- Four of these hold up the square base of a 3.8 kg table lamp; 12,000 a year.
- Datum: the foot's centre, on the underside of the base where the foot seats.
- One M3 screw, with a 5.6 mm head 2.4 mm high, goes up into a boss 6 mm inward from the centre along both sides of the base.
- The base's skirt reaches 6 mm down and is notched for the foot. The notch walls stand 11.9 mm from the centre at the datum and slope outward at 6 degrees going down.
- Screw heads under the base hang 10.6 mm below the datum and must clear the table.
- A felt pad, 24.5 mm square and 1 mm thick, is glued underneath.
- Load: up to the whole 37 N on one foot as the lamp rocks.
- It shows, so it shares the base's dark aged-metal look.

At 12,000 a year, with a visible outside and a recess for a screw head, I die-cast the foot in zinc. The load is trivial, so the casting and the fit decide the shape.

It is a block 12.5 mm high. With the felt it holds the base 13.5 mm up, which leaves 2.9 mm under the lowest screw heads. The sides taper at 6 degrees, from 26 mm square at the sole to 23.4 mm at the top. That matches the skirt's notch with about 0.2 mm to spare, so the notch stops the foot turning on its single screw, and the taper doubles as generous draft.

A solid block would be thick for a casting. Four square pockets and a small central one are cored from below, leaving a 2.5 mm top, a rim and a cross. The rim and cross give the felt its glue area. One pocket has the 3.4 mm screw hole, and the screw's head sits inside it, clear of the felt.

CAD program (FreeCAD, mm):

```python
"""Foot. z = 0 is the sole; the brief's datum is the top, at z = 12.5. The base's middle lies towards -x and -y."""

import FreeCAD as App
import Part
from FreeCAD import Vector
from math import radians, sqrt, tan

DRAFT = 2  # castings
BASE_W = 160  # over the feet
FOOT_W, FOOT_H, FOOT_TAPER = 26, 12.5, 6
FOOT_POCKET, FOOT_PIN = 8.4, 3  # cored pockets leave a rim and a cross for the felt
WALL = 2.5
BOSS_AT = 61
M3_CLEAR = 3.4
FOOT_AT = (BASE_W - FOOT_W) / 2


def squares(*levels, radius=0.8):
    """A square body through (width, height) levels, with round corners."""
    sections = []
    for w, z in levels:
        side = w / 2
        start = side - radius
        mid = start + radius / sqrt(2)
        edges = []
        for i in range(4):
            turn = App.Rotation(Vector(0, 0, 1), 90 * i)
            a, b, c, d = [
                turn.multVec(Vector(x, y, z))
                for x, y in ((side, -start), (side, start), (mid, mid), (start, side))
            ]
            edges += [Part.LineSegment(a, b).toShape(), Part.Arc(b, c, d).toShape()]
        sections.append(Part.Wire(edges))
    return Part.makeLoft(sections, True, True)


def drafted(w, h, angle=DRAFT):
    return w - 2 * h * tan(radians(angle))


def edges_at(shape, z):
    return [e for e in shape.Edges if abs(e.CenterOfMass.z - z) < 0.1]


foot = squares((FOOT_W, 0), (drafted(FOOT_W, FOOT_H, FOOT_TAPER), FOOT_H), radius=1)
foot = foot.makeFillet(0.6, edges_at(foot, FOOT_H))

pitch, h = 2 * (FOOT_AT - BOSS_AT), FOOT_H - WALL
pocket = squares((FOOT_POCKET, 0), (drafted(FOOT_POCKET, h), h))
pockets = [
    pocket.translated(Vector(x, y, 0))
    for x in (-pitch / 2, pitch / 2)
    for y in (-pitch / 2, pitch / 2)
]
pin = Part.makeCone(FOOT_PIN / 2, drafted(FOOT_PIN, h) / 2, h)
foot = foot.cut(pockets + [pin])
foot = foot.makeFillet(0.4, edges_at(foot, h))

screw_hole = Part.makeCylinder(
    M3_CLEAR / 2, WALL, Vector(BOSS_AT - FOOT_AT, BOSS_AT - FOOT_AT, h)
)
result = foot.cut(screw_hole)
Part.show(result)
```
